- Carries the outer arm of a folding drone and hinges on the hub's half of the joint.
- Zero is the joint's face on the arm's centre line; outward is positive.
- A 5 mm pin lies level at zero, 16 mm below the centre line, in two ears 10.1 mm apart. The ears reach out to 5 mm. Folded 90° down, the arm stops on a floor 5.3 mm inward of the pin.
- The arm is a carbon tube of 38 mm, starting at 27 mm.
- A locking ring slides on this piece. Inside it measures 46 mm as far as 21 mm outward, then a lip of 42.2 mm reaches to 27 mm. The lip pulls this piece inward. The ring must slide back at least 30 mm, yet never come off.
- A rubber ring, 39 x 1.5 mm, under that lip stops it shaking loose.
- Cables run through the centre.
- 140 N of thrust acts upward at 455 mm. 1,800 a year.

Bending is 140 N x 0.43 m = 60 N m where the tube begins. There the wall is only 1.9 mm, between a 42 mm outside and a 38.2 mm socket, and carries 26 MPa. 7075 has ample room for that, and hard anodising resists the sliding ring.

The sleeve is turned first. A flange of 45.8 mm gives the locking ring's lip a shoulder at 21 mm. The rubber ring's groove follows at 23 mm, ahead of the tube's socket. Over the socket, its 39.7 mm floor would leave 0.75 mm of wall; here it leaves 2.85.

Then the tongue is milled, 9.9 mm wide, with a flat underside 5.3 mm below the pin that stops the arm at 90°. The lower half of the face is cut back to 8.5 mm to clear the ears, so the joint closes on its upper part. Two rivets at 79 mm secure the bonded tube, and their heads stop the locking ring after 48 mm.

The part in CadQuery (millimetres):

```python
"""Moving sleeve."""

import cadquery as cq

THREAD_D = 48
MOVING_END = 85
FLANGE_END = 21
TUBE_SEAT = 27
MOVING_OUT = [(22.9, -5), (22.9, 20.5), (22.4, FLANGE_END), (21, FLANGE_END), (21, 84.5), (20.5, MOVING_END)]
MOVING_IN = [(10.5, -5), (10.5, 11), (17, 17.5), (17, TUBE_SEAT), (19.1, TUBE_SEAT), (19.1, 84.5), (19.6, MOVING_END)]
RING_GROOVE_Z, RING_GROOVE_W, RING_GROOVE_D = 23, 2.2, 39.7
HINGE_DROP = 16
HINGE_D = 5
EAR_R = 5
TONGUE_W = 9.9
SLOT_DEPTH = 5.3
STEP_DEPTH = 8.5
STEP_DROP = 4
RIVET_HOLE = 4.1
MOVING_RIVET_Z = 79

top, bottom = EAR_R - HINGE_DROP, -HINGE_DROP - SLOT_DEPTH  # the tongue's flat underside stops the arm at 90 degrees

body = (
    cq.Workplane("XZ")
    .polyline([*MOVING_OUT, *MOVING_IN[::-1]])
    .close()
    .revolve(360, (0, 0, 0), (0, 1, 0))
)
ring_groove = (
    cq.Workplane("XY", origin=(0, 0, RING_GROOVE_Z))
    .circle(THREAD_D / 2)
    .circle(RING_GROOVE_D / 2)
    .extrude(RING_GROOVE_W)
)
below = cq.Workplane("XY").rect(THREAD_D, THREAD_D).extrude(-2 * EAR_R)
step = (
    cq.Workplane("XY")
    .center(0, -STEP_DROP - THREAD_D / 2)
    .rect(THREAD_D, THREAD_D)
    .extrude(STEP_DEPTH)
)
tongue = (
    cq.Workplane("XY", origin=(0, (top + bottom) / 2, -EAR_R))
    .rect(TONGUE_W, top - bottom)
    .extrude(EAR_R + STEP_DEPTH)
    .edges("|X and <Z")
    .fillet(EAR_R)
)
hinge_hole = (
    cq.Workplane("YZ", origin=(0, -HINGE_DROP, 0))
    .circle((HINGE_D + 0.05) / 2)
    .extrude(THREAD_D / 2, both=True)
)
rivet_holes = (
    cq.Workplane("XZ", origin=(0, 0, MOVING_RIVET_Z))
    .circle(RIVET_HOLE / 2)
    .extrude(THREAD_D / 2, both=True)
)

result = (
    body.cut(ring_groove)
    .cut(below)
    .cut(step)
    .union(tongue)
    .cut(hinge_hole)
    .cut(rivet_holes)
)
```
